The rear end of a wiper motor's shaft runs in a bronze bush shaped as a 14 mm ball, 8 mm long, with a cylindrical band 13.7 mm across and 4.2 mm wide round its middle. This part holds the bush in the motor can so that it can tilt and align itself. Distances run along the shaft from the ball's centre, positive toward the can's closed end. The can's nose has a 20 mm bore, a floor at +4.7 mm and a 2 mm inside corner radius; the shaft's 8 mm tail reaches +3.7 mm. A flat ring spring, 18.6 mm across and 0.4 mm thick, presses on the bush from the open side; its rim lies at about −4 mm and must be held captive yet free to tilt. The shaft's side load reaches 200 N at stall. Bush, spring and this part are to go into the can as one unit, 200,000 times a year.

The spring has to be trapped after the bush is in, so the part needs a lip that can be rolled over. That calls for soft steel: C10C, cold headed and pierced, then oiled against rust.

The body is 20.05 mm across, a 0.05 mm press fit in the nose, with its corner cut back 2 mm to clear the can's radius. It rests on the can's floor.

A narrow spherical ring of 7 mm radius carries the ball. Above it the bore opens to 14.2 mm, which gives the bush's band 0.25 mm all round to tilt. The 12 mm hole in the floor clears the bush's end and the shaft.

The lip is 0.6 mm thick and closes to 17.6 mm, so it overlaps the spring's rim by 0.5 mm. It is rolled to a stop that leaves a 0.55 mm slot for the 0.4 mm spring. A tighter lip would clamp the rim and stiffen the spring.

The part in FreeCAD (millimetres):

```python
"""Bush seat."""

import FreeCAD as App
import Part
from FreeCAD import Vector

press_fit = 0.05
can_wall = 1.5
nose_d = 23
nose_end = 133
nose_round = 3.5
rear_bush_d = 14
rear_bush_z = 126.8
rear_band = (13.7, 4.2)
seat_hole_d = 12
retainer_z = 122.8
retainer_t = 0.4
retainer_d, retainer_play, seat_lip = 18.6, 0.15, (17.6, 0.6)  # the seat's lip is rolled over to a stop, so that the retainer's rim can tilt
nose_bore = nose_d - 2 * can_wall


def bush_seat_outline(rolled):
    """The seat stands on the floor of the can's nose; heights count from the middle of the bush."""
    r, floor, corner = (nose_bore + press_fit) / 2, nose_end - can_wall - rear_bush_z, nose_round - can_wall
    room, shoulder = rear_band[0] / 2 + 0.25, rear_band[1] / 2 + 0.3
    top, pocket, mouth, lip_t = retainer_z - rear_bush_z, (retainer_d + retainer_play) / 2, seat_lip[0] / 2, seat_lip[1]
    ledge, end = top + retainer_t + retainer_play, top - lip_t * (r ** 2 - mouth ** 2) / (r ** 2 - pocket ** 2)
    lip = [(pocket, top), (mouth, top), (mouth, top - lip_t), (r, top - lip_t)] if rolled else [(pocket, end), (r, end)]
    return [(0, shoulder), (room, shoulder), (room, ledge), (pocket, ledge), *lip, (r, floor - corner), (r - corner, floor), (0, floor)]


rolled = True

points = [Vector(x, 0, z) for x, z in bush_seat_outline(rolled)]
profile = Part.Face(Part.makePolygon(points + points[:1]))
seat = profile.revolve(Vector(0, 0, 0), Vector(0, 0, 1), 360)
seat = seat.cut(Part.makeSphere(rear_bush_d / 2))
seat = seat.cut(Part.makeCylinder(seat_hole_d / 2, nose_end - rear_bush_z))

result = seat
Part.show(result)
```
